A mechanic's oily hand closes a pair of bending pliers through this part, which sits on each of the two levers. It goes over a steel tang whose section, measured along the tang from the part's mouth, falls evenly from 9.8 by 7 mm at 5 mm outside to 6.4 by 5.2 mm at 93 mm inside, with narrow sides that slope in by 5 degrees from their middle to both wide faces, and edges rounded at 1.5 mm; each wide face has barbs 0.7 mm high at 45, 60 and 75 mm, steep toward the jaws. The hand squeezes with 250 N, pushes sideways with 100 N and may pull with 300 N along the tang, and the fingers must not slide forward on to the steel. The second lever's tang is the first turned over, and 40,000 parts are needed a year.

Both halves mirror each other about the parting plane, so one shape, from one injection mould, fits either lever with its guard outward. TPE of 90 Shore A is firm enough for the squeeze and lets the barbs bite.

The socket is smooth and 0.3 mm a side smaller than the tang; stretch and barbs together hold the part on. It tapers by at least 0.5 degrees a side, which frees the mould's core. A 2 mm vent behind its flat floor lets air out as the part is driven on, and the pin that forms it steadies the core.

The body is 13 mm thick and about 13 to 15.5 mm wide, which leaves a wall of about 3 mm at the middle of the flats and less at the socket's corners. A guard about 7 mm high stops the fingers at the front. Eleven slanted notches, 0.7 mm deep at the parting line and 1 mm on the rounded shoulders, give an oily hand some hold and open along the mould's pull. The guard is solid, so it cools last.

The model, in FreeCAD:

```python
"""Grip."""

import FreeCAD as App
import Part
from FreeCAD import Vector
from math import cos, radians, sin, tan

DRAFT, EDGE_R = 5, 1.5
THICK = 7
TANG_FROM, TANG_TO = -5, 93  # from the grip's mouth
TANG_ROOT, TANG_END = (9.8, THICK), (6.4, 5.2)  # width and thickness
GRIP_H, GRIP_LEAN = 13, 0.06  # thickness, and the sides' lean at the parting line
GRIP_LEVELS = (0, 15, 30, 45, 60, 73, 85)  # degrees round the section
GRIP = [((2, -7.7, 3), (5, -3.8, 1)), ((88, -7.3, 100), (88, -3.6, 50)),  # inner edge
        ((109, -6.5, 3.2), (100, -3.3, 0.6)), ((99, 2, 15), (96.5, -1.3, 5)), ((93, 9.9, 4), (93.5, 1.5, 1.2)),  # end and heel
        ((85.5, 5.4, 10), (86, -1.2, 12)), ((58, 6.9, 200), (58, -0.6, 200)), ((17, 7.9, 20), (17, -0.4, 20)),  # outer edge
        ((8, 10, 6), (9, 0.6, 5)), ((-0.5, 16, 3.6), (3.5, 4, 1)), ((-4.5, 11, 4), (2.2, 2.6, 1))]  # finger guard
NOTCH_FIRST, NOTCH_PITCH, NOTCH_W, NOTCH_SLANT, NOTCH_DEPTH = 20.5, 6.55, 3.2, 25, 0.7
NOTCH_ENDS = [4.5, 2, 1.5, 1.5, 1.5, 1.5, 1.5, 1.5, 1.8, 3.3, 4.5]
SQUEEZE = 0.3  # the grip is driven on: its socket is so much smaller than the tang on each side
VENT_D, VENT_L, VENT_Y = 2, 11, 0.5  # lets the air out, and its pin steadies the mould's core


def outline(corners):
    """A closed wire with rounded corners."""
    points = [p for p, _ in corners]
    arcs = []
    for i, (p, r) in enumerate(corners):
        back = (points[i - 1] - p).normalize()
        ahead = (points[(i + 1) % len(points)] - p).normalize()
        half = back.getAngle(ahead) / 2
        cut = r / tan(half)
        middle = p + (back + ahead).normalize() * (r / sin(half) - r) if r else p
        arcs.append((p + back * cut, middle, p + ahead * cut))

    edges = []
    last = arcs[-1][2]
    for (start, middle, end), (_, r) in zip(arcs, corners):
        edges.append(Part.makeLine(last, start))
        if r:
            edges.append(Part.Arc(start, middle, end).toShape())
        last = end
    return Part.Wire(edges)


def tang_section(x, room=0):
    """The drafted, round-edged section at x along the tang, with room all round."""
    share = (x - TANG_FROM) / (TANG_TO - TANG_FROM)
    w, h = ((a + (b - a) * share) / 2 + room for a, b in zip(TANG_ROOT, TANG_END))
    top, r = w - h * tan(radians(DRAFT)), EDGE_R + room
    return outline([
        (Vector(x, w, 0), 0), (Vector(x, top, h), r), (Vector(x, -top, h), r),
        (Vector(x, -w, 0), 0), (Vector(x, -top, -h), r), (Vector(x, top, -h), r),
    ])


def notch(x, end, top):
    """A slanted notch's full height, widening upwards by the draft."""
    lean = tan(radians(NOTCH_SLANT))
    wires = []
    for z in (0, GRIP_H / 2):
        grow = z * tan(radians(DRAFT))
        side = grow / cos(radians(NOTCH_SLANT))
        low, high = end - grow, top + grow
        points = [
            Vector(x - low * lean + side, low, z),
            Vector(x - high * lean + side, high, z),
            Vector(x - high * lean - NOTCH_W - side, high, z),
            Vector(x - low * lean - NOTCH_W - side, low, z),
        ]
        wires.append(Part.makePolygon(points + points[:1]))
    return Part.makeLoft(wires, True)


def grip_half():
    """The grip's outside above its parting line: a loft from outline to crest, less the slanted notches."""
    levels = []
    for angle in map(radians, GRIP_LEVELS):
        inset = (1 - GRIP_LEAN) * (1 - cos(angle)) + GRIP_LEAN * sin(angle)
        corners = []
        for pair in GRIP:
            x, y, r = (a + (b - a) * inset for a, b in zip(*pair))
            corners.append((Vector(x, y, GRIP_H / 2 * sin(angle)), r))
        levels.append(outline(corners))
    plain = Part.makeLoft(levels, True, False, False, 8)
    top = plain.BoundBox.YMax
    notches = Part.makeCompound(
        [notch(NOTCH_FIRST + i * NOTCH_PITCH, end, top) for i, end in enumerate(NOTCH_ENDS)]
    ).cut(plain.translated(Vector(0, -NOTCH_DEPTH, -NOTCH_DEPTH)))
    return plain.cut(notches)


def socket():
    """The smooth, undersize room for the tang, down to a flat floor, and the vent behind it."""
    room = Part.makeLoft([tang_section(x, -SQUEEZE) for x in (TANG_FROM, TANG_TO)], True)
    vent = Part.makeCone(
        VENT_D / 2, VENT_D / 2 - VENT_L * tan(radians(1)), VENT_L,
        Vector(TANG_TO, VENT_Y, 0), Vector(1, 0, 0),
    )
    return room.fuse(vent)


half = grip_half()
result = half.fuse(half.mirror(Vector(0, 0, 0), Vector(0, 0, 1))).cut(socket())
Part.show(result)
```
